Needed: the piece that joins a tubular dough roller to its shaft at the gear end, 1,500 a year. Datum: the roller's end face, on the axis; inward is into the tube.

- The tube is aluminium, 64.5 mm outside. It is bored to 54 mm for 11 mm, then steps down to 52 mm.
- The shaft has a knurled seat 14.06 mm across from 11 to 1 mm inward, and a shoulder 16 mm across at 11 mm. Outside the roller it is 13.95 mm.
- A gear on the shaft has its near face 11.7 mm outward. The plug must keep it there.
- A fixed bracket passes 27 mm from the axis beside the roller.
- It carries 200 N radially, and 14 N m if the roller jams.
- Dough and a wet cloth reach the outer end.

Everything here is round, so I turn the plug from 6061 bar, with seat, hub and reamed bore in one chucking to keep the roller running true.

The seat is 54.09 mm across and 11 mm long, 0.09 mm over the tube's bore. That gives roughly 17 MPa of pressure. With 1,700 mm² of contact, a friction of 0.15 and a 27 mm radius it holds about 117 N m, eight times the jam torque. A 1 mm chamfer leads it in.

The 14 mm bore grips the knurl and slides freely over the rest of the shaft.

Outside, a hub 11.7 mm long reaches to the gear's face and works as its spacer, so no loose ring is needed. At 46 mm across it clears the bracket by 4 mm.

The model, in FreeCAD:

```python
"""Left plug."""

import FreeCAD as App
import Part
from FreeCAD import Vector

FRONT_L = 165
COLLAR_D, SHAFT_D = 46, 14
PLUG_D = 54
PLUG_L = 11
PLUG_TIGHT = 0.09
END_PLAY = 0.3
BUSH_FLANGE = 1
FRAME_X, FRAME_HALF = -11, 103.5
BOSS_IN = 3.5
LEFT_STOP = FRAME_X - (FRAME_HALF - BOSS_IN - BUSH_FLANGE - END_PLAY)
GEAR_W = 8.5
GEAR_HUB_L = 7
GEAR_X = LEFT_STOP + GEAR_HUB_L + GEAR_W  # the gears' right faces


def make_plug(hub_d, hub_l):
    """z = 0 lies flush with the roller's end."""
    plug = Part.makeCylinder((PLUG_D + PLUG_TIGHT) / 2, PLUG_L, Vector(0, 0, -PLUG_L))
    plug = plug.makeChamfer(1, [e for e in plug.Edges if e.BoundBox.ZMax < -PLUG_L / 2])
    hub = Part.makeCylinder(hub_d / 2, hub_l)
    hub = hub.makeChamfer(0.5, [e for e in hub.Edges if e.BoundBox.ZMin > hub_l / 2])
    bore = Part.makeCylinder(SHAFT_D / 2, PLUG_L + hub_l + 2, Vector(0, 0, -PLUG_L - 1))
    return plug.fuse(hub).cut(bore).removeSplitter()


result = make_plug(COLLAR_D, -GEAR_X - FRONT_L / 2)
Part.show(result)
```
